The doll's mattress needs a floor to lie on. This part closes the bottom of a doll cradle, and it also limits how far the frame can rack in plan.

Datum: centre of the bed, z = 0 at the lower face of the grooves that hold it. Four rails surround it, with inner faces at x = ±232.5 and y = ±132.5. Each has a groove 4.6 mm high and 5 mm deep. Posts 20 mm square stand at the corners, centred on x = ±240, y = ±140. The part slides in along x while one end of the frame is off. That end is then screwed on, and the rails must close fully against the posts.

It carries 50 N anywhere, through a soft mattress, in heated rooms where the air gets dry in winter. 2,000 a year.

A solid board this wide would shrink and swell in its grooves, so I use plywood. A stock 4 mm sheet fits the 4.6 mm groove with room for paint. Even if a strip 100 mm wide carried all 50 N across the 265 mm span, it would see 12 MPa.

The panel is 473.4 x 273.4 mm. That leaves 0.8 mm free at the bottom of each groove, so the frame closes before the panel binds. It overlaps each rail by 4.2 mm when centred. Pushed hard to one side, the opposite edge keeps 3.4 mm, which is enough for a doll but not for a child's foot.

The posts stand in the way at the corners, so each corner is notched with 1.5 mm of play to the post's faces. The notches have 4 mm radii inside, which a router cutter leaves without a second operation. The panel is painted white before it goes in.

The model, in OpenSCAD:

```openscad
// Base. Its edges lie in the grooves of the four lower rails; its corners are notched round the posts.

$fn = 96;

LENGTH = 500;
WIDTH = 300;
POST = 20;
POST_X = (LENGTH - POST) / 2;
POST_Y = (WIDTH - POST) / 2;
RAIL_T = 15;
BASE_T = 4;  // plywood base
BASE_PLAY = 0.8;  // its play at each edge lets the screws draw the frame tight
BASE_R = 4;
GROOVE_DEPTH = 5;
NOTCH_PLAY = 1.5;  // between the base and the posts

reach = GROOVE_DEPTH - BASE_PLAY - RAIL_T / 2;

module notch() {
    offset(r = BASE_R)
        square(POST + 2 * NOTCH_PLAY - 2 * BASE_R, center = true);
}

module base() {
    linear_extrude(BASE_T)
        difference() {
            square([2 * (POST_X + reach), 2 * (POST_Y + reach)], center = true);
            for (x = [-POST_X, POST_X], y = [-POST_Y, POST_Y])
                translate([x, y]) notch();
        }
}

base();
```
